- Closes a transformer's oil tank and carries its bushings and fittings. The whole transformer is lifted by it.
- Positions (x across, y along) are from its centre, in mm.
- Tank frame: M12 bolts, 21 a side at x ±286, pitch 74; seven an end at y ±755, pitch 71. The gasket reaches x ±277, y ±744. Stops 6 wide, at x ±302 and y ±773, carry the cover.
- 400 V bushings: on a non-magnetic plate 150 x 735, corners R30, welded in flush at (-153, 0).
- 10 kV bushings: 74 mm holes at (167, 0) and (167, ±350).
- Welded-in necks: diameter 44 at (25, 640), 36 at (0, 230), 22 at (-55, 560).
- Pipes welded on top: bore 36 at (190, 500), bore 23 at (-212, 675).
- Lifting lugs: (±108, ±640), 8.2 kN each. Core and coils hang at (±137, ±565).
- Inside pressure 20 kPa; outdoors.
- 500 a year.

This is a flat plate with many holes that must agree with the tank's frame, so the laser cuts outline and holes in one set-up.

**Plate.** 4 x 8.2 = 32.8 kN passes through it, from the rim bolts and the hanging core to the lugs. It is therefore 10 mm thick and of S355, which yields about half as high again as S235. The first lift must prove it.

**Outline, 1560 x 620 mm.** It covers the stops, whose outer edges lie at x ±305 and y ±776, and leaves 24 to 25 mm from bolt centres to edge.

**Bolt holes, 14 mm.** There are 56, all outside the gasket, so no bolt needs a seal of its own.

**Opening for the 400 V plate, 151 x 736 mm.** The plate drops in with 1 mm of play in length and in width, and is butt welded.

**Fittings.** Necks get 0.4 mm of play in their holes. Under the two pipes the holes equal the pipes' bores, so the plate carries the pipe's end.

The part in FreeCAD (millimetres):

```python
"""Cover."""

import FreeCAD as App
import Part
from FreeCAD import Vector

FIT_UP = 0.5  # gap a side where a cut plate is welded into or round another piece
SOCKET_NECK_D = 44
WELD_PLAY = 0.4  # of a fitting in the hole that it is welded into
SOCKET_HOLE = SOCKET_NECK_D + WELD_PLAY
COVER_X, COVER_Y, COVER_T = 310, 780, 10  # the whole transformer is lifted by it
SIDE_BOLTS, SIDE_BOLT_PITCH, SIDE_BOLT_X = 21, 74, 286
END_BOLTS, END_BOLT_PITCH, END_BOLT_Y = 7, 71, 755
COVER_HOLE = 14
LV_X = -153
LV_PITCH = 195
LV_PLATE_W, LV_PLATE_R = 150, 30
LV_PLATE_L = 3 * LV_PITCH + LV_PLATE_W
HV_X = 167
HV_PITCH = 350
HV_HOLE = 74
OIL_GAUGE_AT = (-212, 675)
PIPE_BORE = 23
RELIEF_AT = (25, 640)
FILLER_AT = (190, 500)
FILLER_BORE = 36
POCKET_AT = (-55, 560)
POCKET_D = 22
SHAFT_Y = 230
GLAND_NECK_D = 36
HV_YS = (-HV_PITCH, 0, HV_PITCH)
SIDE_BOLT_YS = [(k - (SIDE_BOLTS - 1) / 2) * SIDE_BOLT_PITCH for k in range(SIDE_BOLTS)]
END_BOLT_XS = [(k - (END_BOLTS - 1) / 2) * END_BOLT_PITCH for k in range(END_BOLTS)]
SIDES = (-1, 1)
BOLT_XYS = [(s * SIDE_BOLT_X, y) for s in SIDES for y in SIDE_BOLT_YS] + [(x, s * END_BOLT_Y) for s in SIDES for x in END_BOLT_XS]


def rounded_plate(x, width, length, radius):
    plate = Part.makeBox(width, length, COVER_T, Vector(x - width / 2, -length / 2, 0))
    corners = [e for e in plate.Edges if e.BoundBox.ZLength > COVER_T / 2]
    return plate.makeFillet(radius, corners)


holes = [(BOLT_XYS, COVER_HOLE), ([(HV_X, y) for y in HV_YS], HV_HOLE), ([OIL_GAUGE_AT], PIPE_BORE), ([RELIEF_AT], SOCKET_HOLE),
         ([FILLER_AT], FILLER_BORE), ([POCKET_AT], POCKET_D + WELD_PLAY), ([(0, SHAFT_Y)], GLAND_NECK_D + WELD_PLAY)]
cover = rounded_plate(0, 2 * COVER_X, 2 * COVER_Y, 3)
cutters = [Part.makeCylinder(diameter / 2, COVER_T, Vector(x, y, 0)) for places, diameter in holes for x, y in places]
# the LV plate is set against the outer edge
cutters.append(rounded_plate(LV_X + FIT_UP, LV_PLATE_W + 2 * FIT_UP, LV_PLATE_L + 2 * FIT_UP, LV_PLATE_R + FIT_UP))

result = cover.cut(cutters)
Part.show(result)
```
